Air must go through the filter of our robot vacuum, not round it. Design the seal between the filter's frame and the tray it sits in.

Heights are from the tray's floor. The frame is 46 × 76 mm with 2 mm corner radii, and stands from 0.3 to 8.3 mm. Around it the tray leaves a gap of about 1.4 mm on all four sides. One of the short sides is only a rib, 5 mm high. The tray's inside corners are tighter than the frame's, with radii of 0.8 to 1.5, so the gap is widest there.

The fan draws the air upward through the filter and pulls up to about 1.3 kPa across it. Two ribs under the closed lid, 0.2 mm above the frame, keep it from lifting. The owner lifts the filter out by hand to clean it and puts it back. When the open bin is tipped over a waste bin, the 9 g filter must not drop out. Fine dust, dry. 50,000 a year.

A soft foam band round the frame can do both jobs, sealing and gripping, if it is squeezed sideways. It is 2 mm wide in a 1.4 mm gap, so it is compressed by about 30%. That closes the gap along the sides against 1.3 kPa and holds a 9 g filter by friction, yet lets a hand pull it out. The fan's lift, up to 4.5 N on 46 × 76 mm, is taken by the lid's ribs, not by the foam.

The band is a closed ring, 50 × 80 mm outside and 46 × 76 inside, so there is no joint to leak. It is die-cut from 3 mm sheet, and the sheet's thickness becomes the band's height. It is glued round the frame, 1 mm above the frame's foot, so that it comes out with the filter. There it stands from 1.3 to 4.3 mm, below the top of the 5 mm rib.

The corners need care. A band of even width would have an outside radius of 4 mm and would be no thicker where the gap is widest. Even a radius of 3 mm would leave only about 2.4 mm of foam on the diagonal, and that is too little. The gap there is about 2.5 mm at the two 0.8 mm corners, beside the rib, so air would get past; at the other two it is about 2.3 mm, and the foam would hardly be squeezed. So the outside radius is 1 mm. That gives 3.2 mm of foam on the diagonal, squeezed by 20 to 30%. The corners are still the first place to look for a leak.

The part in CadQuery (millimetres):

```python
"""Filter seal. Squeezed by about 30% between the filter's frame and the tray, it seals the filter and grips it.

Drawn unsqueezed; z = 0 is its underside, 1.3 mm above the tray's floor."""

import cadquery as cq

FILTER_SIZE = (46, 76, 8)
FILTER_BAND = (2, 3)


def oblong(length, width, r):
    return cq.Sketch().rect(length, width).vertices().fillet(r)


(length, width, _), (wide, high) = FILTER_SIZE, FILTER_BAND

# tight outside corners, so that the foam is thickest where the tray's gap is widest
seal = cq.Workplane("XY").placeSketch(oblong(length + 2 * wide, width + 2 * wide, r=1)).extrude(high)
mesh_section = cq.Workplane("XY").placeSketch(oblong(*FILTER_SIZE[:2], r=2)).extrude(high)

result = seal.cut(mesh_section)
```
